- This part makes a pump's rotating seal ring turn with its shaft, and it is the lower seat of the seal's spring.
- Datum: the axis of a 3 mm cross pin, 24 mm long, in the 12 mm shaft. Heights are upward.
- Seal ring: lower end at 19.5 mm, 22 mm outside. Two opposite notches, 6.2 mm wide and 7 mm deep, are open to the outside and start 9 mm from the shaft's axis.
- Spring: 15.8 mm outside, 12.8 mm inside. It must be 14 mm long when fitted and then pushes with 26.5 N.
- The part slides along the shaft onto the pin. The fitter closes the spring by hand and can't see the notches well.
- Worst load: a sticking seal takes the motor's full 0.70 N m.
- It runs in coolant at 5 to 60 °C.
- Yearly need: 8,000.

Torque has to go from a cross pin to two notches 19.5 mm higher, past a spring. A cross of 1 mm 304 sheet does it in one stamped piece: two arms bend up as fingers, two bend down as legs.

- **Legs:** open slots 3.2 mm wide drop over the pin. The spring keeps the slot ends on it.
- **Plate:** its upper face lies 5.5 mm above the pin's axis, which gives the spring its 14 mm. The 12.2 mm hole slides on the shaft.
- **Fingers:** their inner faces are 9.2 mm from the axis, clear of the spring. They reach 5 mm into the notches and leave 2 mm above.
- **Strength:** at 0.70 N m each finger pushes with 0.70 / (2 × 0.0097) = 36 N. Where it has narrowed to 6 mm, 6.5 mm below the load at most, that gives 36 × 6.5 / 6 = 39 MPa.
- **Tips:** 1.5 mm chamfers leave them 3 mm wide, so they find the notches from up to 5.8 degrees off. Beyond that their inner corners meet the notches' flat floors: 9.2 × cos 5.8° − 1.5 × sin 5.8° = 9.0 mm.

The model, in CadQuery:

```python
"""Seal driver. Heights are from the plate's underside, 4.5 mm above the cross pin's axis."""

import cadquery as cq

SHAFT_D = 12
DRIVER_T, DRIVER_W, DRIVER_R, DRIVER_PLAY = 1, 14, 9.2, 0.2
FINGER_W, FINGER_H, FINGER_TAPER, LEG_H = 6, 20, (4, 12), 7
FINGER_LEAD = 1.5  # the tips find the ring's notches as the spring closes
DRIVE_PIN_D = 3
DRIVE_PIN_DROP = 4.5

inner, outer = 2 * DRIVER_R, 2 * (DRIVER_R + DRIVER_T)
on_base = (True, True, False)

# bent sheet, inside radius DRIVER_T: fingers up along x, legs down along y
fingers = (
    cq.Workplane("XY")
    .box(outer, DRIVER_W, FINGER_H, centered=on_base)
    .edges("|Y and <Z")
    .fillet(2 * DRIVER_T)
    .cut(
        cq.Workplane("XY", origin=(0, 0, DRIVER_T))
        .box(inner, DRIVER_W, FINGER_H, centered=on_base)
        .edges("|Y and <Z")
        .fillet(DRIVER_T)
    )
)
legs = (
    cq.Workplane("XY", origin=(0, 0, -LEG_H))
    .box(DRIVER_W, outer, LEG_H + DRIVER_T, centered=on_base)
    .edges("|X and >Z")
    .fillet(2 * DRIVER_T)
    .cut(
        cq.Workplane("XY", origin=(0, 0, -LEG_H))
        .box(DRIVER_W, inner, LEG_H, centered=on_base)
        .edges("|X and >Z")
        .fillet(DRIVER_T)
    )
)

# the fingers narrow
taper = (
    cq.Workplane("YZ")
    .polyline([
        (DRIVER_W / 2, FINGER_TAPER[0]),
        (DRIVER_W / 2, FINGER_H),
        (FINGER_W / 2 - FINGER_LEAD, FINGER_H),
        (FINGER_W / 2, FINGER_H - FINGER_LEAD),
        (FINGER_W / 2, FINGER_TAPER[1]),
    ])
    .close()
    .extrude(DRIVER_W, both=True)
)

# slots for the pin
pin_slots = (
    cq.Workplane("XZ")
    .center(0, DRIVE_PIN_D / 2 - DRIVE_PIN_DROP - LEG_H)
    .slot2D(2 * LEG_H, DRIVE_PIN_D + DRIVER_PLAY, 90)
    .extrude(DRIVER_W, both=True)
)

bore = cq.Workplane("XY").circle((SHAFT_D + DRIVER_PLAY) / 2).extrude(LEG_H, both=True)

result = (
    fingers.union(legs)
    .cut(taper)
    .cut(taper.mirror("XZ"))
    .cut(pin_slots)
    .cut(bore)
)
```
